I need the arm that carries one side of a wash basin. Two of them reach out square from a cross member of 40 mm square steel tube, top faces flush, and are welded to its front face. Take that face as datum.

- A flat plate under the basin lies on the arm's top. M8 bolts come down through it 127.4 and 284.4 mm from the datum, on the arm's middle line.
- A pillar with an M6 stud hangs from the underside at 314.4 mm and carries a light cover.

Basin, standing water and a resting head put 200 N on each arm; assume all of it at the outer bolt. The basin must come off for repair, and nobody can get a spanner inside once the frame is welded. It's damp there. 1,200 a year.

A cantilever with bolts from above and below suits a plain closed section, so this is a piece of 40 × 40 × 3 S235 tube, the cross member's own size. It is sawn square, 334.4 mm long, which leaves 20 mm beyond the pillar's hole.

200 N at 284 mm is 57 N m. The section modulus is 4,760 mm³, so the weld sees 12 MPa and the bolt point sinks less than 0.1 mm. Strength is not what sets the size; the flush joint is.

The inside can't be reached, so all three threads are blind rivet nuts. The top wall has two 11 mm holes for M8, the bottom wall one 9 mm hole for M6. Each is countersunk, to 14 and 12 mm, so that the nuts' heads lie flush and the basin's plate rests on the tube itself. The arm is coated with the frame after welding, against the damp.

The part in CadQuery (millimetres):

```python
"""Basin arm. X runs from its free end, at 0, to the cross member's front face, at 334.4; Z is up."""

import cadquery as cq

SLOPE = 4  # degrees by which the top of the frame falls away from the basin
DECK = cq.Location((560, 0, 605), (0, SLOPE, 0))  # top of the frame's beams, near their basin end; the cross member's place follows from it
TUBE, TUBE_WALL, TUBE_R = 40, 3, 2  # the radius is that of the inner corners
BEAM_FROM = -15
HEAD_X = (DECK * cq.Location((BEAM_FROM + TUBE / 2, 0, -2 * TUBE))).toTuple()[0][0]
ARM_FROM = 205
BASIN_BOLT_XS = (255, 412)
HANGER_X = 225
RIVET_NUTS = {6: (9, 12), 8: (11, 14)}  # countersunk: hole, head


def frame_tube(length, wall=TUBE_WALL):
    """Square tube along X from the origin."""
    inside = TUBE - 2 * wall
    bore = cq.Workplane("YZ").rect(inside, inside).extrude(length).edges("|X").fillet(TUBE_R)
    return cq.Workplane("YZ").rect(TUBE, TUBE).extrude(length).edges("|X").fillet(TUBE_R + wall).cut(bore)


def nut_seats(tube, face, xs, d):
    """The holes for rivet nuts, whose heads lie flush, in one wall of the tube."""
    hole, head = RIVET_NUTS[d]
    return (
        tube.faces(face)
        .workplane(origin=(0, 0, 0))
        .pushPoints([(x - ARM_FROM, 0) for x in xs])
        .cskHole(hole, head, 90, depth=TUBE_WALL)
    )


arm = frame_tube(HEAD_X - TUBE / 2 - ARM_FROM)
arm = nut_seats(arm, ">Z", BASIN_BOLT_XS, 8)
result = nut_seats(arm, "<Z", [HANGER_X], 6)
```
